- Needed: 2,000 a year, four in each instrument case, two on the left and two on the right.
- Job: ties a side cover to the front panel between the case's top and bottom, so that the joint does not gape.
- Datum: the inside corner where the panel's back face meets the cover's inner face, at 90°.
- One M3 screw comes through the panel, 9 mm from the cover's face, and reaches 3.5 mm past the panel.
- One M3 screw comes through the cover, 9 mm behind the panel's face and at the same height, and reaches 4.5 mm past the cover.
- A fan frame stands 12.5 mm from the cover's face.
- Screws are tightened to 0.8 N m, and again at each service.
- Dry room, 10 to 40 °C.

Two faces at a right angle with one screw in each call for a piece of angle bar. I saw it 12 mm long from 12 × 12 × 3 mm S235, drill and tap it M3 in both legs, and zinc plate it.

At 0.8 N m a screw pulls with 0.8 / (0.2 × 0.003) = 1,330 N. Over 3 mm of thread, about 18 mm² in shear, that is some 75 MPa, which mild steel bears. No insert or nut is needed.

The 12 mm leg leaves 3 mm from the hole's centre to its end and stays 0.5 mm clear of the fan. The two screws share one height, but their tips stop 3.5 and 4.5 mm in, so they never meet. Both legs are alike and both holes sit at mid-length. One part therefore fits left and right, whichever way the fitter picks it up.

The part in OpenSCAD (millimetres):

```openscad
// Front angle.

$fn = 96;

FRONT_ANGLE_LEG = 12;
ANGLE_T = 3;
ANGLE_W = 12;
FRONT_ANGLE_Y = 9;
leg = FRONT_ANGLE_LEG;
screw = FRONT_ANGLE_Y;
eps = 0.01;

module screw_hole() {
    translate([0, 0, -eps])
        cylinder(h = ANGLE_T + 2 * eps, r = 3 / 2);
}

module angle() {
    difference() {
        linear_extrude(height = ANGLE_W, center = true)
            union() {
                square([leg, ANGLE_T]);
                square([ANGLE_T, leg]);
            }
        translate([screw, 0, 0]) rotate([-90, 0, 0]) screw_hole();
        translate([0, screw, 0]) rotate([0, 90, 0]) screw_hole();
    }
}

angle();
```
